Tubular handles on a steam cleaner are bolted on from inside the cabinet, and each tube end needs a thread to receive the screw. The tube is mild steel, 25 mm outside and 22 mm bore, cut square, and is chromed once this part is in it. Its end face sits flat on the cabinet's sheet-metal frame. An M8 screw enters along the axis and reaches 11.5 to 12.5 mm past the end face. A 500 N pull on the handle puts 250 N on each end; a 400 N push across it puts 200 N on each, 76 mm from the end face. Three handles to a machine make 1,800 pieces a year.

A screw pulling on the rim of a thin tube would let the joint settle, so the plug has to bring solid metal level with the tube's end.

It is turned from S235 bar, which welds to the tube and takes the same chrome. The body is 21.8 mm across, an easy fit in the bore, and sits 2 mm inside the tube. A 14 mm land reaches forward from it to the end face. The ring-shaped recess around the land, widened by a 1 mm chamfer, holds the weld below the surface, so the end still sits flat.

With 14 mm of length, tapped M8 right through, the longest screw stays within the thread. The push is the worse load. Prying over the tube's edge, it puts 200 × 76 / 12.5, about 1,200 N, in the screw, or 33 MPa on an M8's 36.6 mm².

The part in CadQuery (millimetres):

```python
"""Handle plug."""

import cadquery as cq

TUBE_D = 25
TUBE_T = 1.5
PLUG_L = 14
PLUG_IN = 2
LAND_D = 14
EDGE = 1

PLUG_D = TUBE_D - 2 * TUBE_T - 0.2

land = cq.Workplane("XY").circle(LAND_D / 2).extrude(PLUG_IN)

plug = (
    cq.Workplane("XY", origin=(0, 0, PLUG_IN))
    .circle(PLUG_D / 2)
    .extrude(PLUG_L - PLUG_IN)
    .faces("<Z")
    .edges()
    .chamfer(EDGE)  # weld groove
    .union(land)
    .faces(">Z")
    .workplane()
    .hole(8)
)

result = plug
```
